Each mast stage slides up along two T rails of the stage behind it. I need the bearing piece that stays at the top of each rail and runs in the moving stage's channel. There are 720 a year.

Datum: the moving stage's rear face, depth forward. Its channel is 25 mm wide and 11 to 56 deep, entered by the rail through an 11 mm slot. Its inner corners have 0.5 mm radii. The rail's neck is 6 mm thick; its head is 17 wide and 30 to 51 deep. An M6 thread crosses the neck at depth 20.5, 16 mm below the rail's top. A spanner reaches it only through a hole in the channel's outer side.

It has the top 100 mm of the rail. It bears up to 3 kN fore or aft and 2.5 kN sideways, dry, at up to 12 mm/s. Channels vary a little by batch, the rails' spacing by 1 mm, and wear must be taken up without a new piece.

Dry, slow sliding on aluminium suits acetal. The channel varies by batch, so I mill the pad from strip to match it and don't mould it.

It is a C, 100 mm long, that fills the channel round the rail's head with 0.15 mm of play on each side. Fore and aft it fits the head to 0.05 mm. Its four long outer edges have 0.5 mm chamfers, as sharp ones would meet the channel's corner radii 0.14 mm before its faces bear. At 3 kN the channel's two rear lips, which bear on 12.7 mm together, press with 2.4 MPa.

Sideways it has to be adjustable. The slot for the neck is 9 mm wide, which leaves 1.5 mm on each flank, and the outer one takes a steel shim. A thicker or thinner shim shifts the pad, and 1 mm of room beside the head allows that.

A 10.2 mm cross hole takes the head of an M6 cap screw in the neck. That head is the peg that holds the pad in height, and it goes in from the outer side.

The part in CadQuery (millimetres):

```python
"""Top pad. The head of its screw is its peg."""

import cadquery as cq

STAGE_D = 62
STAGE_W = 200
CAVITY = 66
INNER_WALL = 4
OUTER_WALL = 5
FRONT_WALL = 6
LIP_T = 11
RAIL_NECK, RAIL_HEAD, RAIL_HEAD_X = 6, (21, 17), 30  # the head lies so far into the moving stage
CHANNEL_W = STAGE_W / 2 - OUTER_WALL - CAVITY - INNER_WALL
PAD_L, PAD_PLAY, PAD_FIT = 100, 0.15, 0.05  # the pads are milled to each batch of extrusion
PAD_CHAMFER = 0.5  # clears the radii in the channel's corners
PAD_SHIM, PAD_FLOAT = (18, 1.5), 1  # shims from 0.5 to 2.5 set the side play, and take up the rails' spacing and wear
PAD_SCREW_X = (LIP_T + RAIL_HEAD_X) / 2
PAD_SCREW_Z = 34
TOP_PAD_HOLE = 10.2


def block(xs, width):
    """A block as long as the pad, between two places along x."""
    return (
        cq.Workplane("XY", origin=(xs[0], 0, 0))
        .box(xs[1] - xs[0], width, PAD_L, centered=(False, True, True))
    )


# The T slot of the pad: its lip and floor along x, and the half widths of its head and neck.
lip, floor = RAIL_HEAD_X - PAD_FIT, RAIL_HEAD_X + RAIL_HEAD[0] + PAD_FIT
head, neck = RAIL_HEAD[1] / 2 + PAD_FLOAT, RAIL_NECK / 2 + PAD_SHIM[1]

screw_hole = (
    cq.Workplane("XZ", origin=(PAD_SCREW_X, 0, PAD_SCREW_Z))
    .circle(TOP_PAD_HOLE / 2)
    .extrude(CHANNEL_W, both=True)
)

result = (
    block((LIP_T + PAD_PLAY, STAGE_D - FRONT_WALL - PAD_PLAY), CHANNEL_W - 2 * PAD_PLAY)
    .edges("|Z")
    .chamfer(PAD_CHAMFER)
    .cut(block((lip, floor), 2 * head))
    .cut(block((0, lip), 2 * neck))
    .cut(screw_hole)
)
```
